A tool bridge is dowelled to its frame first. Two stiff steel arms then have to be joined to its rear face without pulling it out of place. This part fills the gap at each arm.

- The arm ends in a flat flange, 110 mm wide and 190 mm high.
- Four M12 screws pass through flange and gap into the bridge, at 38 mm to either side of the flange's centre and 65 mm above and below it.
- The gap is nominally 4.76 mm. Welding changes it, so its true size is known only once the bridge is fixed.
- The joint passes up to 3 kN up or down along the faces.
- The part goes in from the side, with the screws out.
- Two a year.

The gap is known only at assembly, so the piece must be easy to fit by hand. It is drawn at the nominal 4.76 mm, but facing and grinding take metal off, so I laser-cut it from 6.35 mm S235 plate, face it, and grind it to the gap measured at each arm. If a gap comes out wider than 6 mm, that one starts from thicker stock.

It has the flange's full outline, 110 x 190 mm with 6 mm corners, so the screws clamp over the whole face and bend nothing. The four holes are 15 mm for M12. That leaves 1.5 mm all round, so the shim never decides where the arm or the bridge sits.

The 3 kN passes by friction. At a coefficient of 0.15 that takes 20 kN of clamping, or 5 kN a screw, which is little for M12. No dowels are needed here.

The part in OpenSCAD (millimetres):

```openscad
// C-frame shim.

$fn = 96;

eps = 0.01;
P5 = 4.76;
C_FLANGE_SIZE = [110, 190];
C_FLANGE_SCREWS = [for (x = [-38, 38], y = [-65, 65]) [x, y]];

module rounds(points, d, length) {
    for (point = points)
        translate(point)
            cylinder(d = d, h = length);
}

module plate(size, thick, corner = 3) {
    linear_extrude(thick)
        offset(r = corner)
            square([size.x - 2 * corner, size.y - 2 * corner], center = true);
}

difference() {
    plate(C_FLANGE_SIZE, P5, 6);  // ground to the gap that the dowelled bridge leaves
    translate([0, 0, -eps])
        rounds(C_FLANGE_SCREWS, 15, P5 + 2 * eps);
}
```
